Along each side of a prison robot runs a raised armour panel, hollow behind and open at its front end. Close that opening against fingers, stowed objects and rain.

Given, with distances outward from the flat hull side and heights above the floor:
- The panel is 3 mm steel. Its outer face stands 30 mm out.
- At its foot the panel folds back to the hull: its outer skin runs from 30 mm out at 300 mm height to the hull at 245. The fold has an inside radius of 4 mm.
- The panel ends at 600.5 mm height. Another piece of armour, mounted separately, covers it from 602 upward.
- Panel and hull side are already one steel weldment, painted afterwards.
- Load: kicks on the panel close by.
- Six are needed a year.

What's asked for is a bulkhead inside the panel's section, and a flat one does it: 3 mm S235 like the armour round it, laser-cut, welded in and painted with the rest. Set inside the panel, it also props the face against the hull when someone kicks there.

It is 26.9 mm wide, which leaves 0.1 mm to the panel's inner face as a root gap for the weld. The lower edge follows the sloping fold with the same gap. A sharp corner would touch the 4 mm radius inside the fold, so I cut that corner off.

The top stops at 600.5 mm, level with the panel. The armour above belongs to another weldment, which slides on from the front, and the 1.5 mm between them lets it come off alone; the panel can follow only after it. That slot stops fingers but not rain, so the plate alone would leak along its whole top edge. I therefore ask the designer of the armour above for a strip of closed-cell EPDM foam, 27 mm long, 10 wide and 8 thick, stuck under that armour just ahead of the plate. The strip hangs 6.5 mm below the plate's top edge, and the armour presses it 2 mm against the plate's front face as it slides home, which would shut the slot over the plate. A bead of sealant on the top edge would be wiped off on the way. Until the strip is fitted, the end isn't closed against rain.

CAD program (build123d, mm):

```python
"""Field end. Shuts the front end of a raised armour panel, here called a field."""

from build123d import *

SHEET = 3
SEAM = 0.1
PANEL_PLAY = 1.5
HULL_X = 440
FIELD_X = 470
FIELD_FOOT = 245
FIELD_LOW = 300
NOTCH_LOW = 602


def outline(plane, points, corner=0):
    """A closed sketch with rounded corners."""
    with BuildSketch(plane) as sketch:
        Polygon(*points, align=None)
        if corner:
            fillet(sketch.vertices(), corner)
    return sketch.sketch


def plate(plane, points, t, corner=0):
    """A flat plate, t thick, under the plane."""
    extrude(outline(plane, points, corner), t, dir=-plane.z_dir)


def field_hollow(wall, face, inset=SHEET + SEAM):
    """The room inside a field, from its wall out and up: (distance from the wall, z), with corners that clear the bends."""
    depth = FIELD_X - HULL_X
    rise = (wall - face) / depth
    edge = wall - inset * (1 + rise**2) ** 0.5 * (1 if rise > 0 else -1)
    return [(0, edge), (depth - inset - 1, edge - rise * (depth - inset - 1)), (depth - inset, edge - rise * (depth - inset + 1.5))]


top = NOTCH_LOW - PANEL_PLAY  # the slot over it lets rain in until the armour above gets its foam strip
with BuildPart() as part:
    plate(Plane.XZ, [*field_hollow(FIELD_FOOT, FIELD_LOW), (FIELD_X - HULL_X - SHEET - SEAM, top), (0, top)], SHEET)

result = part.part
```
